The connector box on our robot is open on top, and its thin lid needs something solid to seal against. The walls are 2 mm steel sheet and form a rectangle of 216 × 440 mm outside, with level upper edges. Your part sits on those edges and is joined to them for good.

The lid is 2 mm sheet, turned down on three sides, 268 × 596 mm inside, and will be drilled to suit you. A 3 mm foam gasket lies between, to be squeezed to 2 mm. The joint has to hold IP65 when the area is hosed.

Electricians open the lid from above and work inside, so leave them at least 180 × 400 mm. They have no access for loose nuts. 600 boxes a year.

Without access for nuts, the rim itself must hold the threads. At 6 mm thickness an M6 has six turns, which 2 mm sheet could never give. It is a laser-cut frame of S235, which welds well to the walls.

It reaches 18 mm outside the walls and 8 mm inside their outer faces: 252 × 476 mm overall with an opening of 200 × 424 mm. All twelve screws stand outside the walls, 9 mm from them, so water that creeps down a thread ends up outdoors.

Foam pushes a thin lid up between its screws, so these are at most 117 mm apart: five along each long side and one more in the middle of each short side. The holes are drilled and tapped after welding, when the frame has finished moving.

CAD program (FreeCAD, mm):

```python
"""Box rim."""

import FreeCAD as App
import Part
from FreeCAD import Vector

BOX_L = 216
BOX_W = 440


def grid(xs, ys):
    return [(x, y) for x in xs for y in ys]


def rounded_block(length, width, corner, z, height):
    """A block centred on the z axis, with its upright edges rounded."""
    block = Part.makeBox(length, width, height, Vector(-length / 2, -width / 2, z))
    return block.makeFillet(corner, [e for e in block.Edges if e.BoundBox.ZLength > height / 2])


RIM_T = 6
RIM_OUT = 18
RIM_IN = 8
BOX_RIM, BOX_MOUTH = (BOX_L + 2 * RIM_OUT, BOX_W + 2 * RIM_OUT, 8), (BOX_L - 2 * RIM_IN, BOX_W - 2 * RIM_IN, 8)
RIM_X, RIM_Y = (BOX_L + RIM_OUT) / 2, (BOX_W + RIM_OUT) / 2  # the screws stand outside the walls
COVER_SCREW_D = 6
COVER_SCREWS = grid((-RIM_X, RIM_X), [k * RIM_Y / 2 for k in range(-2, 3)]) + grid([0], (-RIM_Y, RIM_Y))

blank = rounded_block(*BOX_RIM, 0, RIM_T)
mouth = rounded_block(*BOX_MOUTH, -1, RIM_T + 2)
holes = [Part.makeCylinder(COVER_SCREW_D / 2, RIM_T + 2, Vector(x, y, -1)) for x, y in COVER_SCREWS]

result = blank.cut([mouth] + holes)
Part.show(result)
```
